Two cable sockets need a solid mounting on the thin round base of a robot arm. Design the piece that holds them. The datum is the bottom middle of the base's flat that it is screwed to, with x up and y sideways.

- The base offers a flat 49.6 wide and 41 high. Its wall is only 1.5 mm thick at the middle. The flat is a recess: the base's foot flange closes it below, and a painted ledge, up to 7 deep, closes it above.
- Four M3 threads in that flat: x 5 and 31, y ±20.5. Each has 7 mm of metal for its screw.
- Power socket: M20 × 1 thread, 9 long, under a Ø23 shoulder, at x 20, y 8.
- Signal socket: M12 × 1 thread, 9 long, under a Ø15 shoulder, at x 20, y −13.
- Both tails pass on into the base.
- People push and pull the plugs by hand. Dry indoor use, painted white to match the arm. We need 1,000 a year.

The base wall can't hold a socket thread, so this block has to. It is milled from 6061-T6 and painted. A thickness of 10 takes the full 9 mm of both threads and leaves 6 mm of each M3 × 16 screw for the base.

At 50 × 40.5 it covers the flat but for a gap of 0.25 above and below. Foot flange and ledge are 41 apart, so a block of the full 41 would have no play, and with its paint on it wouldn't go in. The holes are placed from the bottom of the flat, not from the block's own edge, so they meet the base's threads. The two threaded holes leave 5 mm of metal between them, and the socket shoulders clear each other by 2. Countersinks let the four screws finish flush; the nearest head is 1.8 mm from the power socket's shoulder, so both can be tightened fully.

All holes run straight through from the front, so they need one set-up. The top of the front face slopes back over its last 4.75 mm, and the front's other edges are broken by 0.3.

CAD program (build123d, mm):

```python
"""Connector block. Its back lies on z = 0; x runs up from the bottom of the base's flat.
SOCKET_Z and the heights in BLOCK_SCREWS count from BASE_T below that."""

import math
from build123d import *

EDGE = 0.3
CLEAR = {2: 2.4, 2.5: 2.9, 3: 3.4, 4: 4.5, 5: 5.5}
SUNK_HEAD = {3: (6.72, 2)}  # ISO 10642: head, key


def leaning(tilt):
    return math.sin(math.radians(tilt)), 0, math.cos(math.radians(tilt))


BASE_T = 8
BLOCK_T = 10
BLOCK_W = 50
BLOCK_H = 41  # the base's flat, from foot flange to ledge
BLOCK_GAP = 0.25  # left free at top and bottom, so the painted block goes in
BLOCK_ROOF = 5
ROOF_ANGLE = 30
BLOCK_SCREWS = [(y, BASE_T + (BLOCK_H - BLOCK_ROOF) / 2 + z) for y in (-20.5, 20.5) for z in (-13, 13)]
SOCKET_Z, POWER_SOCKET, SIGNAL_SOCKET = 28, (8, 20), (-13, 12)  # y and thread, pitch 1


def chamfered(corners):
    """An outline of (diameter, z) or (diameter, z, chamfer) as points (radius, z)."""
    points, out = [(c[0] / 2, c[1]) for c in corners], []
    for k, c in enumerate(corners):
        p = points[k]
        if len(c) == 2:
            out.append(p)
        else:
            out += [tuple(a + (b - a) * c[2] / math.dist(p, q) for a, b in zip(p, q)) for q in (points[k - 1], points[(k + 1) % len(points)])]
    return out


def half_section(corners):
    return Face(Wire.make_polygon([(r, 0, z) for r, z in chamfered(corners)]))


def turned(corners, radii=()):
    """radii: (diameter, z, radius) of the corners that are rounded."""
    face = half_section(corners)
    for d, z, radius in radii:
        if radius:
            face = face.fillet_2d(radius, face.vertices().sort_by_distance((d / 2, 0, z))[:1])
    return Solid.revolve(face, 360, Axis.Z)


def drill(places, d, depth):
    """Holes into the part that is being built, each along -z of its place."""
    add([at * Solid.make_cylinder(d / 2, depth, Plane.XY.offset(-depth)) for at in places], mode=Mode.SUBTRACT)


def countersink(places, thread, sunk, depth):
    """For a head that lies so far under the face."""
    mouth, clear = SUNK_HEAD[thread][0] + 2 * sunk, CLEAR[thread]
    add([at * turned([(0, 0.5), (mouth + 1, 0.5), (clear, (clear - mouth) / 2), (clear, -depth), (0, -depth)]) for at in places], mode=Mode.SUBTRACT)


with BuildPart() as block:
    with BuildSketch():
        with Locations((BLOCK_GAP, 0)):
            Rectangle(BLOCK_H - 2 * BLOCK_GAP, BLOCK_W, align=(Align.MIN, Align.CENTER))
    extrude(amount=BLOCK_T)
    chamfer(block.edges().group_by(Axis.Z)[-1].sort_by(Axis.X)[:3], EDGE)
    split(bisect_by=Plane((BLOCK_H - BLOCK_ROOF, 0, BLOCK_T), z_dir=leaning(ROOF_ANGLE)), keep=Keep.BOTTOM)
    for y, thread in (POWER_SOCKET, SIGNAL_SOCKET):
        drill([Pos(SOCKET_Z - BASE_T, y, BLOCK_T)], thread, BLOCK_T)
    countersink([Pos(z - BASE_T, y, BLOCK_T) for y, z in BLOCK_SCREWS], 3, 0, BLOCK_T)

result = block.part
```
